A rubber-tracked machine rides on small wheels inside its belts, eight to a machine and 480 a year. Each wheel turns on a fixed axle between two frame walls 160 mm apart. The axle is 31 mm thick in the middle and carries two 25 x 52 x 15 roller bearings, centred 60.5 mm either side of the wheel's middle; each is kept in by a 52 x 2 bore circlip and a 52 x 7 mud seal outside it. The belt's guide horns pass 22 to 38 mm from the middle on both sides and stand 20 mm high. On a ridge one wheel may carry the whole track, 21 kN, in mud and sand, and the bearings are greased through the axle.

Load, horns and bearings settle nearly the whole section. I turn the wheel from C45 hollow bar, since every surface is round and the bore is there to start with.

It is 156 mm long, which leaves 2 mm to each wall. Two lands of 110 mm diameter run on the belt. Each is 36 mm wide and centred 60 mm from the middle, almost exactly over a bearing, so the 21 kN goes straight through and hardly bends the waist.

Between the lands the diameter drops to 66 mm over a width of 84. That makes a groove 22 mm deep for the 20 mm horns, with 4 mm beside them. The bore of 46 mm leaves a ring of space round the axle for grease. Each end has a 51.98 mm seat, 25 mm deep, which grips bearing and seal, with a 55 mm groove between them for the circlip.

The model, in FreeCAD:

```python
"""Track roller."""

import FreeCAD as App
import Part
from FreeCAD import Vector

BEAM_IN = 160
ROLLER_D, ROLLER_WAIST, ROLLER_GAP = 110, 66, 84
BEARING_OD = 52
BEARING_W = 15
WHEEL_PLAY = 2
WHEEL_BORE = 46
SEAT_DEPTH = 25
SEAT_D = BEARING_OD - 0.02
CLIP_D = 55
CLIP_SLOT = 2.15


def turned(*profile):
    """Revolves corners (r, z) about Z."""
    points = [Vector(r, 0, z) for r, z in profile]
    section = Part.Face(Part.makePolygon(points + points[:1]))
    return section.revolve(Vector(0, 0, 0), Vector(0, 0, 1), 360)


def mirrored(*half):
    """A profile and its mirror image below z = 0."""
    return [*half, *[(r, -z) for r, z in half[::-1]]]


def wheel_bore(half):
    """Through bore, and the seat of bearing, circlip and seal with its lead-in."""
    r, floor = SEAT_D / 2, half - SEAT_DEPTH
    clip = floor + BEARING_W
    return [(WHEEL_BORE / 2, floor), (r, floor), (r, clip), (CLIP_D / 2, clip), (CLIP_D / 2, clip + CLIP_SLOT), (r, clip + CLIP_SLOT), (r, half - 1), (r + 0.5, half)]


half, r = BEAM_IN / 2 - WHEEL_PLAY, ROLLER_D / 2
roller = turned(*mirrored(*wheel_bore(half), (r - 2, half), (r, half - 2), (r, ROLLER_GAP / 2), (ROLLER_WAIST / 2, ROLLER_GAP / 2)))

result = roller
Part.show(result)
```
